Between a small gearmotor and the pinion of a robot's door there is a slip clutch: a corrugated spring ring, 10 mm bore and 5 mm wide, pressed inside the pinion. We need the hub that carries this ring on the motor's shaft. Four per robot make 12,000 a year.

The shaft is 6 mm with a flat, 5.5 mm across it. Measured from the motor's mounting face, the flat runs from 5 to 18.5 mm. The pinion is 5 mm wide and must start 7.5 mm from that face on two of the motors and 8.5 mm on the other two, and stay there. Beyond the pinion, keep within 14 mm of the axis, where a moving shroud passes.

The ring slips at 2 N m, which is the most the hub ever sees. It runs at 10 rpm, dry and indoors.

With 12,000 a year and a D-shaped bore, pressing and sintering wins: the core rod forms the flat that would otherwise need broaching. All outlines run along the axis, so the blank leaves the die as it is. Only one cross thread is cut afterwards.

The first 5 mm are 10 mm across and carry the ring. Behind them a collar, 16 mm across and 6 high, stops ring and pinion and stays well inside the shroud's path.

An M3 set screw goes through the collar onto the shaft's flat. The collar gives it about 5.5 mm of thread, where the wall between flat and ring is only 2.5 mm. Since the screw can clamp anywhere along the flat, one hub serves both pinion heights.

The bore is 0.05 mm larger than the shaft. At 2 N m the flat's edge works about 1.1 mm from the axis, which means 1.8 kN on half the flat, 1.65 x 10 mm, or about 110 MPa on average. The pressure rises toward the flat's edge and reaches twice that there, 220 MPa. Copper steel sintered to 6.7 g/cm³ yields at about 350 MPa and bears it.

The part in CadQuery (millimetres):

```python
"""Pinion hub. Its origin is the end nearest the motor, 7.5 or 8.5 mm from the motor's mounting face; z points away from the motor."""

import cadquery as cq

GEAR_WIDE = 5
MOTOR_SHAFT = 6
MOTOR_FLAT = 5.5
CLUTCH_RING, CLUTCH_COLLAR = (10, 12), (16, 6)  # bore and outside; diameter and height

SET_SCREW = cq.Plane(
    origin=(MOTOR_FLAT - MOTOR_SHAFT / 2 + 5, 0, GEAR_WIDE + CLUTCH_COLLAR[1] / 2),
    xDir=(0, 1, 0),
    normal=(1, 0, 0),
)  # in the pinion's hub, on the shaft's flat


def d_shaft(d, low, high):
    flat = (
        cq.Workplane("XY", origin=(0, 0, low))
        .center(MOTOR_FLAT + (d - MOTOR_SHAFT) / 2, 0)
        .rect(MOTOR_SHAFT, MOTOR_SHAFT)
        .extrude(high - low)
    )
    return cq.Workplane("XY", origin=(0, 0, low)).circle(d / 2).extrude(high - low).cut(flat)


def hub_blank():
    """As it leaves the press."""
    top = GEAR_WIDE + CLUTCH_COLLAR[1]
    return (
        cq.Workplane("XY")
        .circle(CLUTCH_RING[0] / 2)
        .extrude(GEAR_WIDE)
        .union(
            cq.Workplane("XY", origin=(0, 0, GEAR_WIDE))
            .circle(CLUTCH_COLLAR[0] / 2)
            .extrude(CLUTCH_COLLAR[1])
        )
        .cut(d_shaft(MOTOR_SHAFT + 0.05, 0, top))
    )


screw_hole = cq.Workplane(SET_SCREW).workplane(offset=-5).circle(3 / 2).extrude(6)

result = hub_blank().cut(screw_hole)
```
